A basket for small parts drains through slots in its floor, and two of these must hold that floor clear of the perforated shelf beneath. Measured from the centre of the basket's underside, the slots end 52 mm out and the floor ends 110 mm out, so each side offers a strip 58 mm wide and 140 mm deep; the basket is 65 mm high and has 97 mm between shelf and closed lid. The shelf has 6 mm holes 45 mm apart, a full basket weighs about 100 N and may be set down on one side first, everything is wet with water-based cleaner, and 6,000 pieces a year are needed.

Flat on the shelf, the basket's slots would be mostly closed by the sheet between its holes, so they need a gap below. A channel 10 mm high gives that gap and uses 10 of the 32 mm that the lid leaves.

It is laser-cut from 1.2 mm DC01 and bent twice. The 24 mm web lies against the basket and has 19 mm of flat width for spot welds. The two flanges point down and stand on the shelf along 120 mm, so they bridge its 6 mm holes. Even with 100 N on a single flange, the steel sees 100 / (120 x 1.2) = 0.7 MPa.

The channel is open below and at both ends, and holds no cleaner. It stops 10 mm short of the basket's long sides, clear of their bends. The pieces are small enough to be tumbled, which takes off the burrs before welding and coating.

CAD program (build123d, mm):

```python
"""Basket foot, drawn upside down: its flanges point up from the web.

The origin is the middle of the web's outer face, which lies against the basket's underside, 80 mm to either side of its centre.
"""

from build123d import *

THIN = 1.2
BASKET_W = 140
BASKET_FOOT_W = 24
BASKET_FOOT_H = 10


def strip(points, t=THIN):
    """Section of a sheet with square bends, from the corners of its centre line."""
    start, *corners = map(Vector, points)
    with BuildSketch() as section:
        with BuildLine():
            for corner, after in zip(corners, corners[1:]):
                flat = Line(start, corner + (start - corner).normalized() * 1.5 * t)
                start = corner + (after - corner).normalized() * 1.5 * t
                TangentArc(flat @ 1, start, tangent=flat % 1)
            Line(start, corners[-1])
        trace(line_width=t)
    return section.sketch


def channel(width, depth, t=THIN, brim=0, lip=0):
    """U section that stands on its web, by its outside sizes; with a brim, a hat section, whose edges may turn down as lips."""
    x, top, edge = (width - t) / 2, depth - t / 2, width / 2 + brim
    rim = [(edge - t / 2, top), (edge - t / 2, depth - lip)] if lip else [(edge, top)]
    half = [(x, t / 2), (x, top), *rim] if brim else [(x, t / 2), (x, depth)]
    return strip([(-u, v) for u, v in reversed(half)] + half, t)


with BuildPart() as foot:
    extrude(Plane.XZ * channel(BASKET_FOOT_W, BASKET_FOOT_H), BASKET_W / 2 - 10, both=True)

result = foot.part
```
